Each driven wheel of a tracked toy truck turns on its own short axle. Distances run outward from the truck's centre plane, in mm.
- Inner bearing: a plastic bore of 5.15 from 20 to 23, widening outward.
- Plastic output gear, pressed on between 44.5 and 52 in a bore of 4.95. It must neither creep along nor turn. It drives the wheel directly, so the drive doesn't depend on the axle.
- The gear's sleeve runs in an outer bearing from 53.7 to 60.
- The wheel's hub floor rests on the axle's end at 86 and is 3.5 thick. An M3 × 10 screw clamps it.
- A landing puts 150 N on the wheel at 80.
- Greased inside, dust and grit outside.

Quantity: 200,000 a year.

The drive doesn't depend on this axle, so bending sets the size. The landing load acts 23 mm outside the middle of the last bearing. On a 5 mm round that gives 150 × 23 / 12.3 = 280 MPa, even if the plastic sleeve helps not at all. Cold-worked low-carbon steel stands that.

At 200,000 a year I want no bar turning. The axle is a pin of one diameter, 66 mm long, cropped and chamfered on the header, then knurled between flat dies where the gear sits. A smooth 5.0 would be only 0.05 over the plastic bore, and the press fit would creep. The diamond knurl runs from 44.5 to 52 and is rolled up to 5.1 over its crests. They stand 0.15 over the bore and bite against both sliding and turning. The knurl's hollows leave 4.9 mm, but it lies inside the outer bearing, where the moment falls away: at 52 it is down to 86%, which gives 150 × 23 × 0.86 / 11.5 = 260 MPa, less than at the bearing.

The outer end is drilled 10 mm deep and tapped M3 for 8 mm. The screw enters 6.5 mm, which leaves thread to spare before it bottoms. The hole stays beyond the highest bending moment. The inner chamfer is 0.5 mm, to find the inner bearing, and the outer one 0.3 mm, to leave the hub a broad seat.

The model, in build123d:

```python
"""Half axle."""

from math import atan2, hypot, radians, tan
from build123d import *

FINE_DRAFT = 0.5  # ribs, bosses and bores
TRACK = 160  # between belt centres
HUB_END = 6
AXLE_D, AXLE_TAP, AXLE_DRILLED, AXLE_CHAMFERS = 5, 8, 10, (0.5, 0.3)
AXLE_INNER = 20
AXLE_END = TRACK / 2 + HUB_END
KNURL_Z, KNURL_D, KNURL_DEPTH = (44.5, 52), 5.1, 0.1  # under the gear; the diameter is over the crests
KNURL_CRESTS, KNURL_STEPS = 16, 8  # round the axle, 1 mm apart; along it


def polygon(*corners):
    """Through corners (x, y) or (x, y, radius)."""
    points = [Vector(c[0], c[1]) for c in corners]
    hand = 1 if sum(a.cross(b).Z for a, b in zip(points, points[1:] + points[:1])) > 0 else -1

    def wire(grow=0):
        turns = []
        for k, corner in enumerate(corners):
            come, go = (points[k] - points[k - 1]).normalized(), (points[(k + 1) % len(points)] - points[k]).normalized()
            tip = points[k] + (come + go).cross(Vector(0, 0, hand)) * (grow / (1 + come.dot(go)))
            bend = atan2(come.cross(go).Z, come.dot(go))
            radius = max(corner[2] + (grow if bend * hand > 0 else -grow), 0.3) if corner[2:] and corner[2] else 0
            leg = radius * tan(abs(bend) / 2)
            turns.append((tip - come * leg, tip + (go - come).normalized() * (hypot(leg, radius) - radius), tip + go * leg, radius))
        edges = []
        for (start, middle, end, radius), after in zip(turns, turns[1:] + turns[:1]):
            edges += [Edge.make_three_point_arc(start, middle, end)] if radius else []
            edges.append(Edge.make_line(end, after[0]))
        return Wire(edges)
    return wire


def spun(profile, on=Plane.XY, mode=Mode.ADD):
    """A profile of (r, z) or (r, z, radius), revolved about z."""
    return revolve(Face(on.location * (Plane.XZ * polygon(*profile)())), Axis(on.origin, on.z_dir), mode=mode)


def bosses(spots, d, z0, z1, draft=FINE_DRAFT, on=Plane.XY, mode=Mode.ADD):
    """Round posts, d across at z0 and narrowing toward z1."""
    high, way = abs(z1 - z0), on.z_dir * (z1 - z0)
    feet = [Plane(on.from_local_coords((x, y, z0)), on.x_dir, way) for x, y in spots]
    add([Solid.make_cone(d / 2, d / 2 - high * tan(radians(draft)), high, foot) if draft else Solid.make_cylinder(d / 2, high, foot) for foot in feet], mode=mode)


def holes(spots, d, z0, z1, draft=0, on=Plane.XY, lead=0):
    """Holes from their mouth at z0 to z1, with a lead-in chamfer if asked."""
    bosses(spots, d, z0, z1, draft, on, Mode.SUBTRACT)
    if lead:
        bosses(spots, d + 2 * lead, z0, z0 + (lead + 0.2) * (1 if z1 > z0 else -1), 45, on, Mode.SUBTRACT)


def knurl_row(k):
    """A section of the diamond knurl; crests and hollows change places from row to row."""
    spots = [Vector(KNURL_D / 2 - KNURL_DEPTH * ((k + n) % 2), 0).rotate(Axis.Z, 180 * n / KNURL_CRESTS) for n in range(2 * KNURL_CRESTS)]
    z = KNURL_Z[0] + (KNURL_Z[1] - KNURL_Z[0]) * k / KNURL_STEPS
    return Face(Plane.XY.offset(z) * polygon(*[(p.X, p.Y) for p in spots])())


# Knurled under the gear, tapped M3 for the wheel
r, (inner, outer), (low, high), floor = AXLE_D / 2, AXLE_CHAMFERS, KNURL_Z, AXLE_END - AXLE_DRILLED
with BuildPart() as axle:
    spun([(0, AXLE_INNER), (r - inner, AXLE_INNER), (r, AXLE_INNER + inner), (r, low), (r - KNURL_DEPTH, low), (r - KNURL_DEPTH, high), (r, high),  # core of the knurl
          (r, AXLE_END - outer), (r - outer, AXLE_END), (1.25, AXLE_END), (1.25, floor), (0, floor - 0.75)])
    holes([(0, 0)], 3, AXLE_END, AXLE_END - AXLE_TAP)
    loft([knurl_row(k) for k in range(KNURL_STEPS + 1)], ruled=True)

result = axle.part
```
